This part holds the camera window on the front of a dry box that works at 20 m in sea water. Datum: the port plate's front face and the camera's axis.

The window is a clear disc, 36 mm across and 5 mm thick. It lies on the plate over a face O-ring of 1.5 mm cord, 30.8 mm in middle diameter. The plate has four M3 threads, 5.5 mm deep, on a 42 mm circle at 45° to the horizontal, and a 25 mm opening for a lens 22 mm across. A screw head 5.7 mm wide sits 29 mm from the axis and must stay free.

Outside water presses the window onto the plate. From inside, the box may reach 0.3 bar over its surroundings, which pushes the window out with 22 N on top of the O-ring's own push. Ten a year.

The ring must hold the window down without squeezing it. I turn it from 6061 bar, 48 mm across and 7.5 mm thick, and anodise it black against sea water.

A recess of 36.3 mm centres the window. It is 5.1 mm deep for a 5 mm disc, so the screws pull the ring metal to metal onto the plate and can't load the window. The O-ring lifts the disc against the lip, and outside water presses it back.

The lip is 2.4 mm thick and reaches in to 25 mm, level with the plate's opening. Its front edge flares to 28 mm to keep the lens's view open.

Four 3.4 mm holes on the 42 mm circle leave 1.15 mm of metal toward the recess and 1.3 mm outside. At 24 mm radius the ring clears the neighbouring screw head by about 2 mm.

The part in CadQuery (millimetres):

```python
"""Port ring."""

import cadquery as cq

CLEAR = {2: 2.4, 2.5: 2.9, 3: 3.4, 4: 4.5, 5: 5.5, 6: 6.6, 10: 10.2}

WINDOW_D, WINDOW_T, RING_D, RING_T, RING_BORE = 36, 5, 48, 7.5, 25


def half_section(points):
    """The section of a turned piece, from (diameter, z) points."""
    return cq.Workplane("XZ").polyline([(d / 2, z) for d, z in points]).close()


RING_OUTSIDE = [(RING_D, 0), (RING_D, RING_T - 0.4), (RING_D - 0.8, RING_T)]
RING_INSIDE = [(WINDOW_D + 0.3, 0), (WINDOW_D + 0.3, WINDOW_T + 0.1), (RING_BORE, WINDOW_T + 0.1), (RING_BORE, RING_T - 1.5), (RING_BORE + 3, RING_T)]


def make_port_ring():
    return (
        half_section(RING_OUTSIDE + RING_INSIDE[::-1])
        .revolve(360, (0, 0), (0, 1))
        .faces(">Z")
        .workplane(origin=(0, 0, RING_T))
        .polarArray(21, 45, 360, 4)
        .hole(CLEAR[3])
    )


result = make_port_ring()
```
